A seam welder of up to 900 kg stands on two steel skids whose inner faces are 829 mm apart and reach from 12 to 145 mm above the ground; two crosspieces, 120 a year, tie them together and carry the cabinet, with their tops level at 145 mm. One bears the 20 mm front wall and the other the 6 mm rear wall, each with the edge of the cabinet's floor beside it, and 12 mm thick bolt lugs butt against their inner sides at both ends, flush with the top. Fork tines 40 mm thick slide in under both and lift the whole machine; its weight lies toward the front, so the front one must take about three quarters of it, 6.6 kN, at mid-span.

The forks set the height. Tines of 40 mm under a top at 145 mm leave 105 mm; a 100 mm high tube uses nearly all of it and keeps 5 mm free.

I take S235 box tube, 100 x 40 x 4 mm, sawn square to 829 mm. At 120 a year stock tube needs two cuts and no other work, and its ends butt flat on the skids for welding.

Its section modulus is about 24,000 mm3, so three quarters of the machine at mid-span give 6600 x 829 / 4 / 24,000 = 57 N/mm2, and a sag of about 0.3 mm. S235 has plenty in hand.

The 40 mm width gives the front wall its full 20 mm and leaves 20 mm for the floor's edge. That puts the wall off the tube's middle, and a closed section resists the twist. The lower half of each bolt lug butts on the flat of an upright side; above it the tube's 6 mm corner leaves a groove for the weld.

The part in OpenSCAD (millimetres):

```openscad
// Bed rail. Zero is on the tube's axis, 95 mm above the ground, and level with the
// cabinet's left edge, 18 mm outside the left skid's inner face; z is up.

$fn = 96;
eps = 0.01;

WIDTH = 865;
SKID_IN = 18;
TUBE = [60, 40, 4];
BED_RAIL_HIGH = 100;


// A rectangle centred on the origin, with rounded corners.
module oblong(wide, high, radius) {
    offset(r = radius)
        square([wide - 2 * radius, high - 2 * radius], center = true);
}


// A box tube along x, from low to high_end.
module box_tube(low, high_end, wide, high) {
    wall = TUBE[2];
    length = high_end - low;
    translate([low, 0, 0])
        rotate([90, 0, 90])
            difference() {
                linear_extrude(length)
                    oblong(wide, high, 1.5 * wall);
                translate([0, 0, -eps])
                    linear_extrude(length + 2 * eps)
                        oblong(wide - 2 * wall, high - 2 * wall, wall / 2);
            }
}


box_tube(SKID_IN, WIDTH - SKID_IN, TUBE[1], BED_RAIL_HIGH);
```
